The sheets for the stator of a small outer-rotor motor, bonded into a stack on an aluminium hub.

- Hub: 19.96 mm across with one flat 9.46 mm from the axis, which sets the stator's angle.
- Rotor: 28 magnets whose inner faces lie 20.3 mm from the axis, 8 mm long.
- Winding: 24 coils, one on each tooth, 32 turns of 0.35 mm wire. The wire is laid in from outside, over a 0.1 mm insulating coat.
- Peak torque 0.7 N m. Field frequency 280 Hz at rated speed.
- Winding up to 120 °C.
- The stack is about 8 mm long; we build 3,000 motors a year.

At 280 Hz eddy currents matter, so the stack is built from 0.35 mm electrical steel: 23 sheets make 8.05 mm, close to the magnets' 8 mm. At 69,000 a year a progressive die pays, and it repeats the 24 slots exactly.

The outside is 40 mm, which leaves a 0.3 mm air gap. The teeth have parallel sides 1.6 mm apart, so a coil fits evenly along them, and end in shoes that spread the flux and hold the wire. The mouths between shoes are 1.4 mm wide, enough for 0.35 mm wire to pass.

Each slot holds two coil sides, 64 wires or 6.2 mm² of copper, in about 16 mm². That is a fill of 38 %, which can be wound without force. Slot corners are rounded by 0.3 mm, so the coat doesn't thin out over the tips of the shoes. That doesn't help at the stack's two ends, where the wire bends over square punched edges and the coat is thinnest: brush those edges smooth before coating, and test each wound stator for shorts between wire and steel. The yoke is 3 mm deep round a 20 mm bore, whose flat matches the hub's.

The model, in CadQuery:

```python
"""Stator lamination."""

import math
import cadquery as cq

SLOTS = 24
STATOR_D, STATOR_BORE, STATOR_FLAT = 40, 20, 9.5
SHEET_T = 0.35
YOKE_R, SHOE_R, TOOTH_W, SLOT_MOUTH, SLOT_CORNER = 13, 19.2, 1.6, 1.4, 0.3


def polar(radius, angle):
    return radius * math.cos(math.radians(angle)), radius * math.sin(math.radians(angle))


def slot_corners():
    """One stator slot about +x, from its mouth round to its mouth: (x, y)."""
    half = 180 / SLOTS
    side = [polar(r, half - math.degrees(math.asin(TOOTH_W / 2 / r))) for r in (SHOE_R, YOKE_R)]
    upper = [(STATOR_D / 2 + 0.6, SLOT_MOUTH / 2), (SHOE_R + 0.2, SLOT_MOUTH / 2), *side]
    return upper + [(x, -y) for x, y in upper[::-1]]


slot = (
    cq.Workplane("XY")
    .polyline(slot_corners())
    .close()
    .extrude(SHEET_T)
    .edges("|Z")
    .fillet(SLOT_CORNER)
    .val()
)

flat_half = math.sqrt((STATOR_BORE / 2) ** 2 - STATOR_FLAT**2)

lamination = (
    cq.Workplane("XY")
    .circle(STATOR_D / 2)
    .moveTo(STATOR_FLAT, -flat_half)
    .threePointArc((-STATOR_BORE / 2, 0), (STATOR_FLAT, flat_half))
    .close()
    .extrude(SHEET_T)
    .polarArray(0, 180 / SLOTS, 360, SLOTS)
    .eachpoint(lambda loc: slot.moved(loc), combine="cut")
)

result = lamination
```
